This is the bottom of a small quadcopter's frame. Four arms and a centre key lie on it, and screws from below pull everything up against a second plate. Origin at the craft's centre, nose toward −x, z = 0 on the face under the arms.

M3 screws pass at (±15.25, ±15.25), (±7.5, ±19) and (±25, ±12.5). Two 2 mm dowels in the key come down at (0, ±11) and must line the plates up. At the nose, two upright camera plates, 5 mm thick, stand on y = ±12.5 from x = −71.5 to −61.5, with M3 screws at x = −66, which also hold a bumper. An 11 by 18 mm receiver is taped on at x = −48.

The ground is at z = −5; screw heads are 1.7 mm high. Each arm lifts 15 N at (±69, ±89). Dry use, grass and dust. 500 a year.

The plate closes a sandwich, so it mostly spreads clamping force and keeps holes in their places. Phenolic laminate is enough for that, and it insulates beneath the electronics. At 2.5 mm thick, with 1.7 mm heads below, it leaves 0.8 mm to the ground.

I rout it from sheet in one outline. It is 51 mm wide across the middle, where the arms' inner screws sit, and narrows to 28 mm behind the nose, which still carries the 18 mm receiver on solid material. It widens again to about 33 mm under the camera plates, leaving some 2.5 mm of edge outside their screws.

Screw holes are 3.2 mm. The dowel holes are 2.1 mm, closer than the screws, so the dowels do the locating. Three windows take out weight away from the screws; their 2 mm corners suit a 3 mm cutter.

The part in CadQuery (millimetres):

```python
"""Lower plate. Here z = 0 is its underside; the arms lie on its top, at z = 2.5, which is the brief's z = 0."""

import math
import cadquery as cq

PLATE_T = 2.5
POST_Y = 12.5  # standoffs and cage plates stand in two rows
POST_X = 25
NOSE_SCREW_X = -66
STACK = 30.5  # standard flight stack pattern
ROOT_SCREW = (7.5, 19)  # inner arm screw
M3_CLEAR = 3.2
CORNERS = [(-1, -1), (-1, 1), (1, -1), (1, 1)]  # front left, front right, rear left, rear right
SIDES = (-1, 1)
DOWEL_D = 2
DOWEL_Y = 11
DOWEL_PLAY = 0.1
LOWER_HALF = [(-73, 14.2, 2), (-70.5, 16.4, 2), (-61, 16.8, 3), (-57, 14, 6), (-39, 14, 8), (-33, 17.5, 4), (-23, 20.5, 10), (-13, 25.5, 10), (13, 25.5, 10), (23, 20.5, 10),
              (31, 17, 3), (31, 8, 3), (26, 4, 3)]
LOWER_WINDOWS = [[(-68, -6, 2), (-58, -7.5, 2), (-58, 7.5, 2), (-68, 6, 2)], [(-23, -8, 2), (-10, 0, 2), (-23, 8, 2)], [(21, -7, 2), (21, 7, 2), (10, 0, 2)]]


def outline(corners):
    """A closed wire through corners (x, y, radius)."""
    turns = []
    for before, corner, after in zip(corners[-1:] + corners[:-1], corners, corners[1:] + corners[:1]):
        at, r = cq.Vector(*corner[:2]), corner[2]
        a, b = ((cq.Vector(*p[:2]) - at).normalized() for p in (before, after))
        half = a.getAngle(b) / 2
        turns.append((at + a * (r / math.tan(half)), at + (a + b).normalized() * (r * (1 / math.sin(half) - 1)), at + b * (r / math.tan(half))))
    start = turns[-1][2]
    wire = cq.Workplane("XY").moveTo(start.x, start.y)
    for first, middle, last in turns:
        wire = wire.lineTo(first.x, first.y).threePointArc((middle.x, middle.y), (last.x, last.y))
    return wire.close()


def flipped(corners):
    return [(c[0], -c[1], *c[2:]) for c in corners[::-1]]


def whole(half):
    return half + flipped(half)


def square(x, y, centre=0):
    return [(centre + sx * x, sy * y) for sx, sy in CORNERS]


def pair(x, y=POST_Y):
    return [(x, s * y) for s in SIDES]


STACK_HOLES = square(STACK / 2, STACK / 2)
ROOT_HOLES = square(*ROOT_SCREW)
POST_HOLES = square(POST_X, POST_Y)
DOWEL_HOLES = pair(0, DOWEL_Y)

plate = outline(whole(LOWER_HALF)).extrude(PLATE_T)
for window in LOWER_WINDOWS:
    plate = plate.cut(outline(window).extrude(PLATE_T))

plate = (
    plate.faces(">Z").workplane(origin=(0, 0, 0))
    .pushPoints(STACK_HOLES + ROOT_HOLES + POST_HOLES + pair(NOSE_SCREW_X))
    .hole(M3_CLEAR)
    .faces(">Z").workplane(origin=(0, 0, 0))
    .pushPoints(DOWEL_HOLES)
    .hole(DOWEL_D + DOWEL_PLAY)
)

result = plate
```
